This is the sliding rod of an outdoor actuator. It joins the drive nut to the end fitting, and the screw runs inside it.

From the nut's shoulder, our datum, the end fitting's shoulder is at 152 mm. The nut enters with an M24x1.5 spigot 20 mm long, the fitting with one 12 mm long. The largest thing on the screw is a 21.3 mm plastic ring, which must pass freely.

Outside, the rod slides in a guide of 28.3 mm bore and under polyurethane wiper lips, which are also pushed over its front end at assembly. It sees mud, rain and grit for life.

Load is 4,450 N, push or pull, with 4.9 N m of twist. Both joints are tightened to 40 N m. We make 10,000 a year.

A rod that is scraped clean for life shouldn't depend on a plating, so I use stainless 304. It is bought as precision tube, already ground to 28 mm h9, which gives the wiper its running surface and the guide 0.15 mm a side. Only the ends are machined.

The 22 mm bore clears the plastic ring by 0.35 mm a side. It is also close to the core diameter of an M24x1.5 thread, so little metal has to be cut.

The threads are 24 mm deep at the nut and 15 mm at the front, a few millimetres more than each spigot, so that both shoulders seat on the end faces. There the wall is thinnest, 2 mm, with 163 mm² of section: 4,450 N gives 27 MPa. The outer edges have 0.4 mm chamfers, which ease the wiper's lips over the end.

CAD program (CadQuery, mm):

```python
"""Rod, drawn with its front end at z = 0 and the nut's shoulder, the brief's datum, at z = 152.

NUT_SHOULDER_Z and ROD_FRONT_Z are places along the whole actuator, and serve here only to give the length.
"""

import cadquery as cq

NUT_SHOULDER_Z = -24
ROD_D = 28
ROD_BORE = 22
ROD_FRONT_Z = -176
ROD_L = NUT_SHOULDER_Z - ROD_FRONT_Z
ROD_THREAD = 24
ROD_TAPPED = (15, 24)

rod = (
    cq.Workplane("XY")
    .circle(ROD_D / 2)
    .extrude(ROD_L)
    .edges("%CIRCLE")
    .chamfer(0.4)
    .faces(">Z")
    .workplane()
    .hole(ROD_BORE)
)
for end, depth in zip(("<Z", ">Z"), ROD_TAPPED):
    rod = rod.faces(end).workplane().hole(ROD_THREAD, depth)

result = rod
```
